Design the last gear of a robot vacuum's wheel drive. It sits on the wheel axle and carries the full wheel torque: 0.1 N m in steady running at 90 rpm, 0.3 N m at peak, in both directions.

Measure from the face of the axle's 7.6 mm collar, which the gear rests against.

- Axle seat: 5.95 mm, knurled, 4.4 mm long.
- Driving pinion: PA6, 14 teeth, module 0.5, 20°, profile shift +0.25, on a shaft 15 mm from the axle. Its teeth run from −0.7 to +4.4 mm. The larger wheel moulded to it ends at −0.7 mm.
- Stage ratio: 46 : 14.
- Next bush and housing face: at +4.6 mm.
- Housing wall: about 12.9 mm from the axle.

The box is greased and closed against hair. Each robot has two, which makes 120,000 a year.

At peak the tooth force is 0.3 N m / 11.5 mm = 26 N. On a face of 4.3 mm that puts roughly 26 / (4.3 × 0.5 × 0.4) = 30 MPa on the tooth root, about half of what acetal stands. Acetal also runs well against the PA6 pinion, and moulding gives finished teeth.

The 46 teeth have a shift of −0.25, which cancels the pinion's, so the shafts keep their plain distance of 15 mm. The tip diameter is 23.7 mm and leaves 1 mm to the housing.

The 5.87 mm bore is 0.08 mm under the axle, so the knurl bites and carries the torque. A 0.4 mm lead-in starts it straight.

A ring groove 2.3 mm deep leaves a 2 mm web between hub and rim. Without it the gear would be one thick disc that sinks as it cools and pulls the teeth out of round.

The part in build123d (millimetres):

```python
"""Axle gear."""

import math
from build123d import *

BODY_R = 150
DRAFT = 0.6
MODULE = 0.5
BACKLASH = 0.05
PINION, SMALL = (10, 0.45), (14, 0.25)
WHEEL_TRAIN = [(PINION, (26, -0.45)), (SMALL, (34, -0.25)), (SMALL, (42, -0.25)), (SMALL, (46, -0.25))]
BIG_BUSH = (6, 10, 6)
AXLE_PLAY = 0.05
OUTPUT_FACE = 4.3
ADD = Mode.ADD
CUT = Mode.SUBTRACT


def polar(r, angle):
    return (r * math.cos(math.radians(angle)), r * math.sin(math.radians(angle)))


def outline(points, r=0):
    """A closed outline. A point (x, y, "arc") is the middle of an arc between its neighbours, and (x, y, radius) a rounded corner."""
    edges = []
    for before, here, ahead in zip(points[-1:] + points, points, points[1:] + points):
        if "arc" in here:
            edges.append(Edge.make_three_point_arc(before[:2], here[:2], ahead[:2]))
        elif "arc" not in ahead:
            edges.append(Edge.make_line(here[:2], ahead[:2]))
    with BuildSketch() as plan:
        make_face(edges)
        for x, y, radius in (corner for corner in points if len(corner) == 3 and "arc" not in corner and corner[2]):
            fillet(plan.vertices().sort_by_distance((x, y))[0], radius)
        if r:
            fillet(plan.vertices(), r)
    return plan.sketch


def level(shape, z):
    """The edges that lie flat at that height."""
    return [edge for edge in shape.edges() if all(abs((edge @ t).Z - z) < 0.001 for t in (0, 0.3, 0.6))]


def rooted(prism, start, radius):
    """The prism with a fillet to the plane that it stands on."""
    ground = Solid.make_box(8 * BODY_R, 8 * BODY_R, 1, start.shift_origin(start.from_local_coords((-4 * BODY_R, -4 * BODY_R))).offset(-1))
    body = ground.fuse(prism).solid()
    roots = [edge for edge in level(body, start.origin.Z) if edge.length < 8 * BODY_R - 1]
    return body.fillet(radius, roots).cut(ground).solid()


def draw(sketch, z0, z1, mode=ADD, draft=DRAFT, root=0, tip=0):
    """Extrudes a sketch from z0 to z1. It narrows toward z1 by the draft; walls to 3 mm go without the usual one.
    Root is a fillet to the face that it stands on; tip rounds its end, or the floor of a pocket."""
    depth, start = abs(z1 - z0), Plane((0, 0, z0), z_dir=(0, 0, z1 - z0))
    prisms = [extrude(Pos(0, 0, z0) * face, depth, dir=start.z_dir, mode=Mode.PRIVATE).solid() for face in sketch.faces()]
    if draft > DRAFT or draft and depth > 3.01:
        prisms = [prism.draft([face for face in prism.faces() if abs(face.normal_at().Z) < 0.5], start, draft) for prism in prisms]
    if tip:
        prisms = [prism.fillet(tip, level(prism, z1)) for prism in prisms]
    if root:
        prisms = [rooted(prism, start, root) for prism in prisms]
    add(prisms, mode=mode)


def spin(profile, mode=ADD):
    """Revolves a profile of (radius, z) about z."""
    add(revolve(Plane.XZ * outline(profile), Axis.Z, mode=Mode.PRIVATE), mode=mode)


def teeth(count, shift, turn=0):
    """An involute spur wheel of 20 degrees with a tooth at the angle turn."""
    pitch, pressure = MODULE * count / 2, math.radians(20)
    root, tip = pitch - MODULE * (1.25 - shift), pitch + MODULE * (0.9 + shift)

    def involute(r):
        angle = math.acos(min(pitch * math.cos(pressure) / r, 1))
        return math.tan(angle) - angle

    def half(r):
        thickness = MODULE * (math.pi / 2 + 2 * shift * math.tan(pressure)) - BACKLASH
        return math.degrees(thickness / (2 * pitch) + involute(pitch) - involute(r))

    points, middle = [], (root + tip) / 2
    for k in range(count):
        a = turn + 360 * k / count
        points += [polar(root, a - half(root)), (*polar(middle, a - half(middle)), "arc"), polar(tip, a - half(tip))]
        points += [polar(tip, a + half(tip)), (*polar(middle, a + half(middle)), "arc"), polar(root, a + half(root))]
    return outline(points)


def big_teeth(count, shift):
    return teeth(count, shift, 180 / count)


r = BIG_BUSH[0] / 2 - AXLE_PLAY / 2 - 0.04
with BuildPart() as gear:
    draw(big_teeth(*WHEEL_TRAIN[3][1]), 0, OUTPUT_FACE, draft=0)
    spin([(r + 2.6, OUTPUT_FACE), (r + 2.8, 2), (9, 2), (9.2, OUTPUT_FACE)], CUT)
    spin([(0, 0), (r + 0.4, 0), (r, 0.4), (r, OUTPUT_FACE), (0, OUTPUT_FACE)], CUT)

result = gear.part
```
